The rotor of a drone motor turns at up to 5,000 rpm on this shaft, in the rain. Heights are from the underside of the lower bearing:
- Two bearings of 8 mm bore, at 0 to 6 and 17 to 23 mm.
- Loose distance rings between the bearings and from 23 to 25 mm.
- The rotor bell's boss, bored 8.00 mm, from 25 to 32 mm. It must not turn or rock on the shaft.
- The propeller hub above it, bored 10 mm, which needs centring.

The propeller is screwed to the bell, so no driving torque passes through the shaft. It does carry 61 N of lift from the bell to the lower bearing, and must clamp the whole stack of inner rings. A washer 11 mm across will close the stack from below. Owners replace bearings. 900 a year.

One shaft does three jobs, so journal, bell seat and propeller pilot are turned in one chucking and run true to each other. Stainless 303 turns well and needs no plating against rain.

The journal is 7.99 mm, a sliding fit in the bearings, which can then be changed. Above 25 mm a short taper leads to 8.03 mm, a 0.03 mm press in the bell. The journal passes the bell's bore freely before the press begins.

The 9.96 mm head rests on the bell and takes its lift. It stands 5 mm high and centres the propeller.

The lower end stops 0.3 mm inside the bearing, so the washer bears on the inner ring and not on the shaft. Its M4 thread is 8 mm deep and leaves 2 mm of wall.

The model, in OpenSCAD:

```openscad
// Motor shaft. Its head is the propeller's pilot. It ends short, so that its screw clamps both
// inner rings, sleeve, spacer and bell against the head. The underside of the lower bearing is z = 4.

$fn = 96;

CORE = [[2.5, 2.05], [3, 2.5], [4, 3.3]];
LEAD_IN = 0.5;
EDGE = 0.3;
BEARING_BORE = 8;
BEARING_Z = 4;
BELL_FLOOR = 29;
BELL_TOP = 36;
SHAFT_HEAD = 10;
SHAFT_HEAD_L = 5;
SHAFT_PLAY = 0.04;
SHAFT_TIGHT = 0.03;
SHAFT_TAP = 8;
SHAFT_DRILL = 11;
JOURNAL_D = BEARING_BORE - 0.01;
SHAFT_END = BEARING_Z + 0.3;
eps = 0.01;

// A blind hole from z = 0 downward, with the drill's point.
module drilled(d, depth) {
    rotate_extrude()
        polygon([[0, eps], [0, -depth - d / 2 * tan(20)], [d / 2, -depth], [d / 2, eps]]);
}

// A blind tapped hole from z = 0 downward.
module tapped(d, length, depth) {
    drilled(lookup(d, CORE), depth);
    translate([0, 0, -length])
        cylinder(d = d, h = length + eps);
}

r = JOURNAL_D / 2;
seat = (BEARING_BORE + SHAFT_TIGHT) / 2;
head = (SHAFT_HEAD - SHAFT_PLAY) / 2;
top = BELL_TOP + SHAFT_HEAD_L;

difference() {
    rotate_extrude()
        polygon([
            [0, SHAFT_END], [r - EDGE, SHAFT_END], [r, SHAFT_END + EDGE],
            [r, BELL_FLOOR], [seat, BELL_FLOOR + LEAD_IN], [seat, BELL_TOP],
            [head, BELL_TOP], [head, top - LEAD_IN], [head - LEAD_IN, top], [0, top]
        ]);
    translate([0, 0, SHAFT_END])
        rotate([180, 0, 0])
            tapped(4, SHAFT_TAP, SHAFT_DRILL);
}
```
